A crawler floats and drives on hollow screws, and this is the middle section of its right-hand one, 100 a year. From the section's middle, a tapered end section butts on at ±118 mm, 140 across, with a socket of 67.2 mm radius and 16 deep and four M3 countersunk screws 6 mm beyond the joint, 90° apart and the first 65° on from a blade; at the joint two right-handed blades must run on without a step, with a lead of 196 mm, 17 high and, measured along the axis, 5 thick at the root and 3 at the crest. The joint passes 10 N m and must keep water out, a standing motor with fins 70 mm across reaches into it from the front, and the blades rub on silt and pipe walls.

The section is a float and a propeller at once: light, tight and with helical blades. A two-half mould can't let go of such blades, and 100 pieces don't pay for a tool with moving cores. I print it from PA12 powder, with blades and shell in one.

The shell is 2.4 mm thick, which leaves the motor 135 mm inside, and 119 mm between the insert bosses. The flanks blend into the skin at the blade's root.

Each end has a spigot 16 mm long with 0.25 mm of radial room for epoxy, which carries the torque and seals the joint. The four M3 screws hold the joint while it cures and back it up afterwards. Their inserts sit in blind bosses inside the spigot, so a leaking screw doesn't let water into the drum. A fine chamfer marks the seam.

The part in build123d (millimetres):

```python
"""Right drum barrel."""

from math import cos, radians, sin
from build123d import *

SIDES = (-1, 1)  # a blade's two flanks
ENDS = (-1, 1)  # front, rear
DRUM_R = 70
DRUM_WALL = 2.4
BARREL_HALF = 118
LEAD, STARTS = 196, 2
BLADE_H = 17
BLADE_CREST = 3
BLADE_ROOT = 5
BLADE_BLEND = 2.5
SOCKET_R, SPIGOT_L, SPIGOT_WALL, PLASTIC_PLAY = 67.2, 16, 2, 0.25
SEAM_SCREW_Z, SEAM_SCREW_ANGLE, SEAM_LINE = 6, 65, 0.4
LEAD_IN = 0.8


def polar(radius, angle):
    return radius * cos(radians(angle)), radius * sin(radians(angle))


def radial(radius, z, angles):
    return [Plane((*polar(radius, a), z), (0, 0, 1), (*polar(1, a), 0)) for a in angles]


QUARTERS = (0, 90, 180, 270)


def twist(z):
    """How far a right-hand blade has wound at z."""
    return 360 * z / LEAD


def half_section(*corners):
    """The half section of a round piece from corners (r, z), or (r, z, chamfer)."""
    with BuildSketch(Plane.XZ) as section:
        Polygon(*(c[:2] for c in corners), align=None)
        for r, z, size in (c for c in corners if len(c) == 3):
            chamfer(section.vertices().sort_by_distance((r, z, 0))[0], size)
    return section.sketch


def seat_floor(face, size, depth, core=0):
    """The floor of a round seat, or of one with round ends if size is (length, width); a core is left standing."""
    with BuildSketch(face.offset(-depth)) as seat:
        SlotOverall(*size) if isinstance(size, tuple) else Circle(size / 2)
        if core:
            Circle(core / 2, mode=Mode.SUBTRACT)
    return seat.sketch


def recess(face, size, depth, core=0):
    extrude(seat_floor(face, size, depth, core), depth, dir=face.z_dir, mode=Mode.SUBTRACT)


def recesses(faces, seats):
    for face in faces:
        for seat in seats.values():
            recess(face, *seat)


def blade_section(z, radius, height):
    """A blade's section; its flanks blend into the skin."""
    toe, crest = BLADE_ROOT / 2 + BLADE_BLEND, radius(z) + height
    with BuildSketch(Plane.XZ) as section:
        with BuildLine():
            for s in SIDES:
                root, tip = Vector(radius(z + s * BLADE_ROOT / 2) - 0.15, z + s * BLADE_ROOT / 2), Vector(crest, z + s * BLADE_CREST / 2)
                blend = Bezier((radius(z + s * toe) - 0.15, z + s * toe), root, root + (tip - root) * (BLADE_BLEND / BLADE_H))
                Line(blend @ 1, tip)
                Line(blend @ 0, (radius(z) - DRUM_WALL / 2, z))
            Line((crest, z - BLADE_CREST / 2), (crest, z + BLADE_CREST / 2))
        make_face()
    return section.sketch


def blades(hand, z0, z1, radius, height):
    """Lofts through sections that wind round the z axis."""
    steps = round(twist(z1 - z0) / 12)
    places = [z0 + (z1 - z0) * k / steps for k in range(steps + 1)]
    blade = loft([blade_section(z, radius, height(z)).rotate(Axis.Z, hand * twist(z)) for z in places], mode=Mode.PRIVATE)
    with PolarLocations(0, STARTS):
        add(blade)


def seam_places(hand, radius):
    """The seam screws, in the cone's frame."""
    return radial(radius, SEAM_SCREW_Z, [hand * SEAM_SCREW_ANGLE + a for a in QUARTERS])


def cone_seats(hand):
    """Where the front and the rear cone sit on the barrel, so that the blades run on."""
    return [Rot(flip, 0, 0) * Pos(0, 0, BARREL_HALF) * Rot(0, 0, hand * twist(BARREL_HALF)) for flip in (180, 0)]


SPIGOT_R = SOCKET_R - PLASTIC_PLAY
SEAM_INSERT_HOLE = (4, 5.6)
hand = 1

bore, inside = SPIGOT_R - SPIGOT_WALL, DRUM_R - DRUM_WALL
with BuildPart() as spigot:  # with blind bosses for the inserts
    revolve(half_section((inside + 0.2, -5), (inside + 0.2, 0), (SPIGOT_R, 0), (SPIGOT_R, SPIGOT_L, LEAD_IN), (bore, SPIGOT_L), (bore, -1.5)), Axis.Z)
    with BuildSketch(*seam_places(hand, SPIGOT_R - 1)):
        Circle(SEAM_INSERT_HOLE[0] / 2 + SPIGOT_WALL)
    extrude(amount=1 - SEAM_INSERT_HOLE[1] - SPIGOT_WALL)
    recesses(seam_places(hand, SPIGOT_R), {"insert": SEAM_INSERT_HOLE})
with BuildPart() as barrel:
    revolve(half_section((inside, -BARREL_HALF), (DRUM_R, -BARREL_HALF, SEAM_LINE), (DRUM_R, BARREL_HALF, SEAM_LINE), (inside, BARREL_HALF)), Axis.Z)
    blades(hand, -BARREL_HALF - 6, BARREL_HALF + 6, lambda z: DRUM_R, lambda z: BLADE_H)
    for end in ENDS:
        split(bisect_by=Plane((0, 0, end * BARREL_HALF), z_dir=(0, 0, end)), keep=Keep.BOTTOM)
    with Locations(*cone_seats(hand)):
        add(spigot.part)

result = barrel.part
```
